Cover the live terminals of a generator in a dripping hut, using a lid that one screwdriver removes. Measured from the box's back plane, the terminals reach 54 mm forward; two side tabs, 327 mm apart over their outer faces, each have an M5 nut 12 mm forward at mid-height; and the back's upper and lower flanges slope out to level lips 90.5 mm above and below the middle, 18.5 to 34 mm forward, with 3 mm foam strips to be squeezed to 2 mm. The front carries a rating plate on four 3 mm rivets, 134 × 80 mm apart. Inside the front, an M6 earth stud takes a lead from the box's own earth stud; it stands 58 mm left of the middle, seen from the front, and 55 mm above it.

A five-sided tray closes everything at once, so I cut one blank from 1.52 mm steel by laser and bend it. Top and bottom are folded first, and the sides then close over their ends.

The tray is 330 mm wide, 188 mm high and 79 mm deep, which leaves over 20 mm in front of the terminals for cables. Its inside height puts top and bottom 2 mm from the lips, the gap the foam needs. The sides run back to the box's back plane with their corners cut at a slant, so they close the ends of the sloping flanges.

One M5 screw at each side holds the lid. The screw holes are slots with 4 mm of travel, which takes up bending error in the depth. Two 5 × 12 mm slots low in the front let out water before it gets deep. The cut edges are brushed, because hands hold them whenever the lid comes off.

A loose wire could make the lid live, and screws through painted sheet are no sure earth. So the M6 earth stud is welded to the inside of the front, and its lead stays on while the box is open. The stud is a separate piece and needs no hole, so the program doesn't show it; the lid must not go into use without it.

The part in CadQuery (millimetres):

```python
"""Box lid."""

import cadquery as cq

SHEET = 1.52
BRUSHED_EDGE = 0.3
BOX_BACK = 173
BOX_FRONT = 252
BOX_WIDTH = 330
BOX_HEIGHT = 188
BOX_CHAMFER = (21.5, 16)
BOX_DEPTH = BOX_FRONT - BOX_BACK
LID_SCREW_X, LID_ADJUST, LID_SLOT_SPAN, LID_SLOT_Z, DRAIN_SLOT, BOX_GAP = 12, 4, 86, -82, (12, 5), 0.2
RATING_Z = 25
RIVET_SPAN = (134, 80)
RIVET_HOLE = 3.1
CLEAR = {4: 4.5, 5: 5.5, 6: 6.6, 8: 9, 10: 11, 12: 13.5, 16: 17.5}


t, (run, rise) = SHEET, BOX_CHAMFER
y, z, flat = BOX_WIDTH / 2, BOX_HEIGHT / 2, BOX_DEPTH - 2 * t

# front bent back to the sides, and to the top and bottom
side_bends = (
    cq.Workplane("XY", origin=(run, 0, 0))
    .box(BOX_DEPTH - run, BOX_WIDTH, 2 * (z - 2 * t - BOX_GAP), centered=(False, True, True))
    .edges("|Z and >X").fillet(2 * t)
    .faces("<X or |Z").shell(-t)
)
top_bends = (
    cq.Workplane("XY", origin=(run, 0, 0))
    .box(BOX_DEPTH - run, 2 * (y - 2 * t - BOX_GAP), BOX_HEIGHT, centered=(False, True, True))
    .edges("|Y and >X").fillet(2 * t)
    .faces("<X or |Y").shell(-t)
)
side = (
    cq.Workplane("XZ", origin=(0, y, 0))
    .polyline([(0, rise - z), (run, -z), (flat, -z), (flat, z), (run, z), (0, z - rise)])
    .close()
    .extrude(t)
)
top = cq.Workplane("XY", origin=(run, 0, z - t)).box(
    flat - run, BOX_WIDTH - 2 * (t + BOX_GAP), t, centered=(False, True, False)
)
lid = (
    side_bends.union(top_bends)
    .union(side)
    .union(side.mirror("XZ"))
    .union(top)
    .union(top.mirror("XY"))
)


def free(at):
    """The rim, and the sides' outer corners."""
    return at.x < run + t or at.x < flat - t and abs(at.y) > y - t / 2


lid = lid.edges().filter(lambda e: e.Length() > 2 * t and free(e.Center())).chamfer(BRUSHED_EDGE)

drain_slots = (
    cq.Workplane("YZ", origin=(BOX_DEPTH, 0, 0))
    .pushPoints([(-LID_SLOT_SPAN / 2, LID_SLOT_Z), (LID_SLOT_SPAN / 2, LID_SLOT_Z)])
    .slot2D(*DRAIN_SLOT, angle=90)
    .extrude(-t)
)
screw_slots = (
    cq.Workplane("XZ")
    .center(LID_SCREW_X + LID_ADJUST / 2, 0)
    .slot2D(LID_ADJUST + CLEAR[5], CLEAR[5])
    .extrude(y, both=True)
)
rivet_holes = (
    cq.Workplane("YZ", origin=(BOX_DEPTH, 0, RATING_Z))
    .rarray(*RIVET_SPAN, 2, 2)
    .circle(RIVET_HOLE / 2)
    .extrude(-t)
)

result = lid.cut(drain_slots).cut(screw_slots).cut(rivet_holes)
```
